- Thick lip of a toy fish, two per figure: one above and one below, outer faces apart.
- It swings on nothing: a cross axle, 4.76 mm over the tips and 23.8 mm long, lies across it and must key and grip it.
- Datum is that axle. A block 7.8 mm wide sits on the middle of the axle and reaches 11.7 mm forward. Between the lips its tongue, as wide, runs on to 16 mm; the tongue's faces lie 3.7 mm from the lips' axles.
- The other lip's axle is 8 mm away, and the lips open 9 degrees to the front.
- Over each lug of the upper lip ends a cheek tube 7 mm across. Its flat end faces the axle from 3.8 mm away, 30 degrees back from upright, and the lug must clear it.
- Two soft cross-shaped whisker ends, 4.76 mm over the tips, pass through the lower lip 8 mm in front of the axle and 16 mm apart. On each, between the lips, sits a bush 6.7 mm across and 3.9 mm long.
- Pushed on by a child's fingers with up to 25 N.
- Bold, rounded look; 200,000 a year.

One shape has to serve above and below, so the whisker holes are in both lips and only the lower pair is used. ABS gives the colour and the spring.

A fork 8.2 mm wide straddles the block and ends 12.8 mm in front of the axle, 1.1 mm clear of it on the lower lip. The upper lip takes the whole 9 degrees, which brings the outer edge of its fork back to 12.0 mm and leaves 0.3 mm. The inner faces, 3.4 mm from the axles, clear the tongue by about 0.3 mm. The back of each lug slopes, so that even the tipped upper lip clears the cheek tubes, though only by 0.2 mm. The lip is 23.8 mm wide, flush with the axle's ends. Each lug has a cross hole with two ribs, and a slot toward the nose lets the ribs spring.

The bushes would not fit between plain lips. A seat 1.2 mm deep across the inner face of each leaves about 0.4 mm above them.

The lip is 7.8 mm thick, too much for an even moulding, so blind cores enter from both faces. Small pockets flank the 4.9 mm hole in the nose. The nose is rounded to 4.5 mm and slopes on the outside. The mould parts through the axle holes, which two slides form.

The model, in CadQuery:

```python
"""Lip."""

from math import cos, radians, sin, sqrt, tan
import cadquery as cq

MODULE, PLAY = 8, 0.2
HOLE_D = 4.9
RECESS_D = 6.2
AXLE_D = 4.76
ARM = 1.8
ROOT_R = 0.4
WALL = 1.3
DRAFT = 0.6
SIDES = (-1, 1)
EASE = 0.12
GRIP = 0.08
LAND = 2.4
RIB_W = 1
BRIDGE = 3.5
LIP_W, LIP_IN, LIP_OUT, LIP_BEVEL, LUG_Y = 3 * MODULE - PLAY, 3.4, 4.4, 1.3, -1.5
SHOULDER_Y, LIP_CORNER, FORK_Y = -9.5, (8.1, -15.5), -12.8
NOSE_R, NOSE_ANGLE, NOSE_SLOPE, NOSE_HOLE_Y, NOSE_BORE_Z = 4.5, 52, 29, -18.8, -2
POCKET_D, POCKET_AT, LIP_RIB, LIP_RIB_AT = 2, (4.6, -16.5), (1.6, 3, 0.5), (5.1, -13.3)
CORE_AT, LUG_CORE, LUG_CORE_AT = (6.6, -13.4), (4.4, 1.8, 2.2), (7.7, -3.4)
SEAT_Y = -7.7
SEAT_W = 7.9
SEAT_H = 1.2


def cross(ease, z=0, slot=None):
    """Section at z of the hole for the cross axle, with ease. slot: how far its arm reaches to +x, if not to the round."""
    a, r, root = (ARM + ease) / 2, (AXLE_D + ease) / 2, ROOT_R - ease / 2
    tip = sqrt(r**2 - a**2)
    near, mid = a + root, a + root * (1 - sqrt(0.5))
    section = (
        cq.Workplane("XY", origin=(0, 0, z))
        .moveTo(near, a)
        .threePointArc((mid, mid), (a, near))
        .lineTo(a, tip)
        .threePointArc((0, r), (-a, tip))
        .lineTo(-a, near)
        .threePointArc((-mid, mid), (-near, a))
        .lineTo(-tip, a)
        .threePointArc((-r, 0), (-tip, -a))
        .lineTo(-near, -a)
        .threePointArc((-mid, -mid), (-a, -near))
        .lineTo(-a, -tip)
        .threePointArc((0, -r), (a, -tip))
        .lineTo(a, -near)
        .threePointArc((mid, -mid), (near, -a))
    )
    if slot:
        grow = (ease - EASE) / 2
        end, corner = slot + grow, 0.5 + grow
        section = (
            section.lineTo(end - corner, -a)
            .tangentArcPoint((end, corner - a), relative=False)
            .lineTo(end, a - corner)
            .tangentArcPoint((end - corner, a), relative=False)
        )
    else:
        section = section.lineTo(tip, -a).threePointArc((r, 0), (tip, a))
    return section.close()


def socket(depth=None, slot=None):
    """Cutter for the socket of an axle, along z from its floor; with no depth, for a hole that runs through both ways.
    The ribs stand at +-y on a straight land, and the mouth is drafted. slot: its reach to +x."""
    land = LAND if depth else LAND / 2
    top = depth or MODULE
    mouth = EASE + 2 * (top - land) * tan(radians(DRAFT))
    ribs = (
        cq.Workplane("XY").rect(RIB_W, AXLE_D + WALL).extrude(land)
        .cut(cq.Workplane("XY").circle((AXLE_D - GRIP) / 2).extrude(land))
    )
    drafted = cq.Solid.makeLoft([cross(EASE, land, slot).val(), cross(mouth, top, slot).val()], True)
    cutter = cross(EASE, slot=slot).extrude(land).cut(ribs).union(cq.Workplane(obj=drafted))
    if not depth:
        cutter = cutter.union(cutter.mirror("XY"))
    return cutter


def pair(x, y):
    """A place and its mirror image."""
    return [(-x, y), (x, y)]


half, (cx, cy) = LIP_W / 2, LIP_CORNER
plan = cq.Workplane("XY").placeSketch(
    cq.Sketch()
    .polygon([
        (-half, LIP_OUT), (-half, SHOULDER_Y), (-cx, cy), (0, cy - cx * tan(radians(NOSE_ANGLE))),
        (cx, cy), (half, SHOULDER_Y), (half, LIP_OUT), (-half, LIP_OUT),
    ])
    .vertices("<Y")
    .fillet(NOSE_R)
)
fork = cq.Workplane("XY", origin=(0, FORK_Y + LIP_W / 2, 0)).placeSketch(
    cq.Sketch().rect(MODULE + PLAY, LIP_W).vertices().fillet(ROOT_R)
)
upper = plan.extrude(LIP_OUT, taper=DRAFT).cut(fork.extrude(LIP_OUT, taper=-DRAFT))
lower = plan.extrude(-LIP_IN, taper=DRAFT).cut(fork.extrude(-LIP_IN, taper=-DRAFT))
lip = upper.union(lower)

# round lugs, and the slope of the nose
slope_y = cy - 1.5 * MODULE * cos(radians(NOSE_SLOPE))
slope_z = LIP_OUT - 1.5 * MODULE * sin(radians(NOSE_SLOPE))
lip = lip.intersect(
    cq.Workplane("YZ")
    .moveTo(0, -LIP_IN)
    .threePointArc(
        (LIP_IN * cos(radians(22.5)), -LIP_IN * sin(radians(22.5))),
        (LIP_IN * cos(radians(45)), LIP_IN * sin(radians(45))),
    )
    .lineTo(LUG_Y, LIP_OUT)
    .lineTo(cy, LIP_OUT)
    .lineTo(slope_y, slope_z)
    .lineTo(slope_y, -LIP_IN)
    .close()
    .extrude(LIP_W, both=True)
)
lip = lip.cut(
    cq.Workplane("XZ").pushPoints(pair(half, LIP_OUT)).polygon(4, 2 * LIP_BEVEL).extrude(LIP_W, both=True)
)
lip = lip.union(
    cq.Workplane("XY", origin=(0, 0, LIP_OUT)).pushPoints(pair(*LIP_RIB_AT)).rect(*LIP_RIB[:2]).extrude(LIP_RIB[2])
)
lip = lip.cut(cq.Workplane("XY", origin=(0, NOSE_HOLE_Y, 0)).circle(HOLE_D / 2).extrude(MODULE, both=True))
lip = lip.cut(
    cq.Workplane("XY", origin=(0, NOSE_HOLE_Y, LIP_OUT))
    .circle(RECESS_D / 2)
    .extrude(NOSE_BORE_Z - LIP_OUT, taper=DRAFT)
)
lip = lip.cut(
    cq.Workplane("XY", origin=(0, 0, LIP_OUT))
    .pushPoints(pair(*POCKET_AT))
    .circle(POCKET_D / 2)
    .extrude(NOSE_BORE_Z - LIP_OUT, taper=DRAFT)
)

# for the whisker
whisker_hole = socket().rotate((0, 0, 0), (0, 0, 1), 90)
for x, y in pair(MODULE, -MODULE):
    lip = lip.cut(whisker_hole.translate((x, y, 0)))

# seat of the bushes
lip = lip.cut(cq.Workplane("XY", origin=(0, SEAT_Y, -LIP_IN)).box(2 * LIP_W, SEAT_W, 2 * SEAT_H))

# coring
lip = lip.cut(
    cq.Workplane("XY", origin=(0, 0, -LIP_IN))
    .pushPoints(pair(*CORE_AT))
    .circle(POCKET_D / 2)
    .extrude(LIP_IN + LIP_OUT - WALL, taper=DRAFT)
)
lip = lip.cut(
    cq.Workplane("XY", origin=(0, 0, LIP_OUT))
    .pushPoints(pair(*LUG_CORE_AT))
    .slot2D(*LUG_CORE[:2])
    .extrude(-LUG_CORE[2], taper=1)
)

# axle sockets, which run out past the sides
axle_socket = socket(MODULE + PLAY, slot=BRIDGE).val()
for s in SIDES:
    place = cq.Plane(origin=(s * (half - MODULE), 0, 0), xDir=(0, -1, 0), normal=(s, 0, 0))
    lip = lip.cut(cq.Workplane(obj=axle_socket.moved(cq.Location(place))))

result = lip
```
